- Carries a circuit board on the side of a plastic feed housing, and anchors a cable.
- Datum: the lowest housing bolt at (0, 0), in mm; x forward, z up.
- Housing bolts, M4: (0, 0), (0, 57), (-7, 97) and (-98, 78). They share one length with bolts elsewhere that clamp 2 mm sheet.
- Board: 104 x 118 mm. M3 fixings at x = -70.5 and 24.5, z = -3.5 and 105.5. Its back stands 10 mm out from the housing's face.
- One M3 screw at (-114, 86) holds both a cable clamp and the front end of an insulating cover, which lies on the plate's outer face.
- Loads: the board's weight, hands pushing plugs in, and tugs on the cable.
- Three thousand a year, indoors.

The bolts already fix the thickness: 2 mm sheet, so that one bolt length serves everywhere. Nothing needs a bend, so this is a flat laser-cut blank in mild steel, zinc-plated.

The main field is 108 x 122 mm, 2 mm larger than the board all round. From its upper rear an arm runs back past the bolt at (-98, 78) to the cable's screw. That bolt stands only 18 mm from the screw, so a tug on the cable goes into the housing and does not reach the board.

The board sits on four pressed-in standoffs, and the cable screw has a pressed-in nut. All five use the same 4.2 mm hole, which is drilled to size for the press fit. The fitter then works from one side only. A window of 48 x 94 mm behind the board takes out 70 g.

CAD program (OpenSCAD, mm):

```openscad
/*
Board plate. Its arm reaches back past the rearmost bolt and carries the cable's clamp.

The brief's datum, the lowest housing bolt, lies here at x = 279, z = 88. The housing's face is at y = 28, and the plate's outer face at y = 30.
*/

$fn = 96;

SHEET = 2;
CLEAR_M4 = 4.5;
HOUSING_HALF = 28;
STANDOFF_D = 4.2;
CHASSIS_FACE = HOUSING_HALF + SHEET;
FRONT_BOLTS = [[181, 166], [272, 185], [279, 145], [279, 88]];
MAINS_SCREWS = [[-28, 122], [-4, 183], [74, 86], [165, 174]];
MAIN_BOARD = [204, 308, 80, 198];
BOARD_INSET = 4.5;

function xy(c) = [c[0], c[1]];
function unit(v) = v / norm(v);

// Points of the arc of radius r that rounds corner p between its neighbours a and b.
function corner_arc(a, p, b, r) =
    let (
        back = unit(a - p),
        on = unit(b - p),
        half = acos(back * on) / 2,
        centre = p + unit(back + on) * r / sin(half),
        first = p + back * r / tan(half) - centre,
        start = atan2(first[1], first[0]),
        sweep = sign(cross(on, back)) * (180 - 2 * half),
        steps = ceil($fn * abs(sweep) / 360)
    )
    [for (i = [0 : steps]) centre + r * [cos(start + sweep * i / steps), sin(start + sweep * i / steps)]];

// A sketch through corners [x, y, r], each rounded by its r.
module shape(corners) {
    n = len(corners);
    polygon([
        for (k = [0 : n - 1])
            each corner_arc(xy(corners[(k + n - 1) % n]), xy(corners[k]), xy(corners[(k + 1) % n]), corners[k][2])
    ]);
}

module rect(x0, x1, y0, y1, r) {
    shape([[x0, y0, r], [x1, y0, r], [x1, y1, r], [x0, y1, r]]);
}

module holes(places, d) {
    for (p = places) translate(p) circle(d = d);
}

x0 = MAIN_BOARD[0];
x1 = MAIN_BOARD[1];
z0 = MAIN_BOARD[2];
z1 = MAIN_BOARD[3];

main_board_holes = [
    for (x = [x0 + BOARD_INSET, x1 - BOARD_INSET], z = [z0 + BOARD_INSET, z1 - BOARD_INSET]) [x, z]
];

clamp = MAINS_SCREWS[3];
bolt = FRONT_BOLTS[0];
arm = [
    [x0 - 2, clamp[1] + 6.5, 3],
    [clamp[0] - 6.5, clamp[1] + 6.5, 3],
    [clamp[0] - 6.5, clamp[1] - 6.5, 3],
    [bolt[0] - 6.5, clamp[1] - 6.5, 1],
    [bolt[0] - 6.5, bolt[1] - 7, 4],
    [x0 - 2, bolt[1] - 7, 4]
];

module plate() {
    translate([0, CHASSIS_FACE, 0])
        rotate([90, 0, 0])
            linear_extrude(height = SHEET)
                difference() {
                    shape(concat(
                        [[x0 - 2, z0 - 2, 4], [x1 + 2, z0 - 2, 4], [x1 + 2, z1 + 2, 4], [x0 - 2, z1 + 2, 4]],
                        arm
                    ));
                    rect(x0 + 12, x1 - 44, z0 + 12, z1 - 12, 8);
                    holes(FRONT_BOLTS, CLEAR_M4);
                    holes(concat(main_board_holes, [clamp]), STANDOFF_D);
                }
}

plate();
```
